A precast refractory ring closes the top of a furnace and is lifted off for every change of coil. It needs lifting points that are cast into it.

What is fixed:
- The ring is 229 mm high, 870 mm in the bore and 1144 mm outside. The points lie on a radius of 525 mm, 120 degrees apart, their mouths flush with its top.
- M12 eye bolts screw in for lifting. In service a steel ring covers the mouths.
- The ring weighs about 300 kg. Assume that two of the three points carry it, 1.5 kN each.
- It is dried at 350 °C and then works above an induction coil.

Three per ring and 60 rings a year make 180.

Each point must grip a brittle material and offer a thread that still turns after heat and damp. I turn it from 304 bar: it doesn't rust in the wet mix, and it is hardly magnetic, which matters near a coil.

The socket is 70 long, and its shank 20 across. Its foot widens to 32 and carries the pull. Round, it would have π/4 × (32² − 20²) = 490 mm² for that; its two flats leave 374 mm², so 1.5 kN presses on the castable with 4 MPa. A cone leads from foot to shank and avoids a sharp inner corner where a crack could start.

The M12 thread is 24 deep, twice its diameter. The drill ends 31 down, so the lower 39 is solid and no mix gets in from below. A greased M12 screw shuts the mouth while the ring is cast. Thread and outside are cut in one chucking, with the mouth looking out.

If the socket were round all over, a stiff eye bolt would turn it in the castable. So the foot has two flats, 24 apart. They are milled last, with the socket held by its shank.

304 also grows more than the castable, by about 11 × 10⁻⁶ per degree. At 350 °C a bare foot would be 32 × 330 × 11 × 10⁻⁶ = 0.12 mm too wide for its bed, and crack it. So foot and shank get a coat of wax 0.2 thick before they are cast in; it melts out and leaves them room. The socket can then turn by about 1 degree before its flats hold it.

The part in CadQuery (millimetres):

```python
"""Ring socket. Its mouth is z = 0; the foot anchors it in the castable. Foot and shank are waxed, 0.2 thick, before they are cast in."""

import math
import cadquery as cq

METRIC = {4: (7, 2.8, 3.2, 0.7, 4.5), 5: (8, 3.5, 4.7, 0.8, 5.5), 6: (10, 4, 5.2, 1, 6.6), 8: (13, 5.3, 6.8, 1.25, 9),
          10: (16, 6.4, 8.4, 1.5, 11), 12: (18, 7.5, 10.8, 1.75, 13.5), 16: (24, 10, 14.8, 2, 18), 20: (30, 12.5, 18, 2.5, 22), 24: (36, 15, 21.5, 3, 26)}
DRILL_POINT = 140
RING_SOCKET, RING_SOCKET_FOOT, RING_SOCKET_THREAD = (20, 70), (32, 6), (12, 24)  # cast into the upper ring, for eye bolts
RING_SOCKET_FLATS = 24  # across the foot's two flats, which keep it from turning


def tap_drill(thread):
    return thread - METRIC[thread][3]


def drill_point(d, into=0):
    """Height of the cone that a drill leaves, down to the axis or to a smaller hole."""
    return (d - into) / 2 / math.tan(math.radians(DRILL_POINT / 2))


def turned(outline):
    """A piece of the lathe from its half section (radius, z)."""
    return cq.Workplane("XZ").polyline(outline).close().revolve(360, (0, 0, 0), (0, 1, 0))


RING_SOCKET_DRILL_DEPTH = RING_SOCKET_THREAD[1] + 3 * METRIC[RING_SOCKET_THREAD[0]][3]
tapped = True

(d, long), (foot, thick), (thread, deep) = RING_SOCKET, RING_SOCKET_FOOT, RING_SOCKET_THREAD
core, floor = tap_drill(thread), -RING_SOCKET_DRILL_DEPTH
hole = [(thread / 2, 0), (thread / 2, -deep), (core / 2, -deep), (core / 2, floor), (0, floor - drill_point(core))]

socket = turned([(0, -long), (foot / 2, -long), (foot / 2, thick - long), (d / 2, 2 * thick - long), (d / 2, 0), *(hole if tapped else [(0, 0)])])
result = socket.intersect(cq.Workplane("XY").box(2 * foot, RING_SOCKET_FLATS, 3 * long))
```
